A small gear motor drives the dart feed of a toy through this pinion, starting and stopping once for each shot.

Distances are along the shaft from the motor's front face.

- Shaft: 3 mm, with a flat that leaves 2.5 mm, ending at 10 mm.
- Driven gear: 62 teeth, module 0.5, 20° pressure angle, PA6, between 6.0 and 9.2 mm. The shafts stand 20.6 mm apart.
- Reduction wanted: 3.1 to 1.
- Free room: from 1.2 mm to a housing rib at 10.1 mm, which can stop the pinion from creeping off.
- Speed 220 rpm. The driven gear takes 65 mN m in normal use and 180 mN m when a dart jams.
- Light grease, some dust.
- 100,000 a year.

The ratio and the 62-tooth gear call for 20 teeth, 11 mm over the tips. A jam puts 180 / 15.5 = 11.6 N on the teeth. Over the 3.2 mm that mesh, that is about 11.6 / (3.2 × 0.5 × 0.32) = 23 MPa at the tooth root, well within acetal. Acetal also runs quietly against PA6 and moulds to size, teeth and bore in one shot.

The 4 mm width overlaps the 3.2 mm gear by 0.4 mm on each side, so small errors along the shaft cost no contact. The D-shaped bore is 2.96 mm, a light press on the 3 mm shaft. Its flat carries the torque, so the press need not. The housing rib stops the pinion from walking off, and no screw or hub is needed.

The part in build123d (millimetres):

```python
"""Feed pinion. Z runs along the shaft, away from the motor; Z = 0 lies 5.6 mm from the motor's front face."""

import math
from build123d import *

RIB_DRAFT = 0.6
MODULE = 0.5
BACKLASH = 0.08
N20_PINION_Z = 20
FEED_PINION_T = 4


def sin(a):
    return math.sin(math.radians(a))


def cos(a):
    return math.cos(math.radians(a))


def tan(a):
    return math.tan(math.radians(a))


def polar(r, a):
    return r * cos(a), r * sin(a)


def bearing(p, q):
    return math.degrees(math.atan2(q[1] - p[1], q[0] - p[0]))


def post(x, y, tip, root, d, draft=RIB_DRAFT):
    """A boss or cored hole along Z: d at its tip, growing toward its root."""
    high, at = abs(root - tip), Plane((x, y, tip), x_dir=(1, 0, 0), z_dir=(0, 0, root - tip))
    return Solid.make_cone(d / 2, d / 2 + high * tan(draft), high, at) if draft else Solid.make_cylinder(d / 2, high, at)


def grown(points, by):
    """A polygon with each side moved outward."""
    hand = math.copysign(1, sum(p[0] * q[1] - q[0] * p[1] for p, q in zip(points, points[1:] + points[:1])))
    out = []
    for before, p, after in zip(points[-1:] + points[:-1], points, points[1:] + points[:1]):
        m, n = polar(hand, bearing(before, p) - 90), polar(hand, bearing(p, after) - 90)
        f = by / (1 + m[0] * n[0] + m[1] * n[1])
        out.append((p[0] + f * (m[0] + n[0]), p[1] + f * (m[1] + n[1])))
    return out


def between(points, z, others, other_z):
    """The flat-sided solid between two outlines whose sides are parallel."""
    top, foot = [(*p, z) for p in points], [(*p, other_z) for p in others]
    sides = [(top[k - 1], top[k], foot[k], foot[k - 1]) for k in range(len(top))]
    return Solid(Shell([Face(Wire.make_polygon(corners)) for corners in (top, foot, *sides)]))


def pad(points, tip, root, draft=RIB_DRAFT):
    """A flat-sided pad or pocket along Z: the outline at its tip, growing toward its root."""
    return between(points, tip, grown(points, abs(root - tip) * tan(draft)), root)


def rib(x0, x1, y0, y1, tip, root, draft=RIB_DRAFT):
    return pad([(x0, y0), (x1, y0), (x1, y1), (x0, y1)], tip, root, draft)


def gear_face(teeth, shift=0.0, addendum=1.0):
    """Involute teeth, 20 degrees, with a tooth on +X."""
    pitch_r = MODULE * teeth / 2
    base, root = pitch_r * cos(20), pitch_r + MODULE * (shift - 1.25)
    tip = pitch_r + MODULE * (shift + addendum)

    def half(r):
        pressure = math.acos(min(base / r, 1))
        thick = MODULE * (math.pi / 2 + 2 * shift * tan(20)) - BACKLASH / 2
        return math.degrees(thick / (2 * pitch_r) + tan(20) - math.radians(20) - math.tan(pressure) + pressure)

    low = max(base, root)
    flank = [(r, half(r)) for r in (low, low + 0.45 * (tip - low), tip)]
    foot = [(root, flank[0][1])] if low > root else []
    edges = []
    for k in range(teeth):
        at = 360 * k / teeth
        rise, fall = ([polar(r, at + way * a) for r, a in foot + flank] for way in (-1, 1))
        edges += [Edge.make_three_point_arc(*side[-3:]) for side in (rise, fall)]
        edges += [Edge.make_line(*side[:2]) for side in (rise, fall) if foot]
        edges += [Edge.make_line(rise[-1], fall[-1]), Edge.make_line(fall[0], polar(root, at + 360 / teeth - flank[0][1]))]
    return Face(Wire(edges))


def teeth(count, z0, z1, shift=0.0, addendum=1.0):
    return Solid.extrude(Pos(0, 0, z0) * gear_face(count, shift, addendum), (0, 0, z1 - z0))


def n20_flat(d, z0, z1):
    """A D shaft or its bore, the flat toward -Y."""
    return post(0, 0, z0, z1, d, 0) & rib(-d, d, 0.5 - d / 2, d, z0, z1, 0)


width = FEED_PINION_T

with BuildPart() as pinion:
    add(teeth(N20_PINION_Z, 0, width))
    add(n20_flat(2.96, 0, width), mode=Mode.SUBTRACT)      # D shaft of an N20 gear motor

result = pinion.part
```
